- The trough round a hot table has an outer wall of 1.5 mm stainless sheet, upright and flat for its top 45. People lean on it and reach over it. This part stiffens the top edge of that wall and makes it blunt.
- It runs along the inside of the wall, level with its top, for half of one long side.
- Datum: the table's middle. The trough's end plate has its inner face at 4. At the corner, a similar stiffener crosses at right angles, its near side at 2169.5.
- It must leave the trough open for lifting out frozen indium.
- Indium may splash on it and has to stay clean: no copper, zinc or paint.
- Four half-sides a table make 80 a year. One part should fit all four.

A cut sheet edge 1.5 thick is sharp to lean on and bends easily. I weld a straight 4 mm wire of 304 along its inside, which makes a rim 5.5 wide. The wire doesn't cover the sheet's outer edge, which by itself would stay as sharp as it was cut to whoever leans on it from outside. That edge is part of the trough's side, so I ask the designer of that piece to have it rounded to 0.5 along its whole length, before the wire is welded on. The rounding is on the far face from the wire, which stays a plain rod. The same steel as the wall welds readily and keeps the indium clean.

Against sideways bending the flat wall alone has 45 x 1.5³ / 12 = 13 mm⁴. With the wire's centre 2.75 from the wall's, the two joined have 13 + 13 + 10.6 x 2.75² = 106 mm⁴, or about eight times as much. The wire takes only 4 of the trough's opening.

It is 2163 long and runs from 6 to 2169. That leaves 2 to the end plate and 0.5 to the stiffener at the corner, so both ends are cut square and no mitre is needed. With two equal ends, the same length fits all four half-sides. Straightened wire, cut to length and deburred at its ends, needs no other work.

The model, in OpenSCAD:

```openscad
// Side rim rod. x = 0 is its own middle, 1087.5 from the table's;
// y = 0 is the back of the trough, z = 0 the trough's underside.

$fn = 96;

LENGTH = 4000;
SHEET = 1.5;
RIM_D = 4;
TROUGH_OUT = 175;
TROUGH_H = 100;
RIM_AT = [TROUGH_OUT - SHEET - RIM_D / 2, TROUGH_H - RIM_D / 2];
RIM_SHORT = 6;
SIDE_RIM_L = LENGTH / 2 + TROUGH_OUT - 2 * RIM_SHORT;

translate([0, RIM_AT[0], RIM_AT[1]])
    rotate([90, 0, 90])
        cylinder(d = RIM_D, h = SIDE_RIM_L, center = true);
```
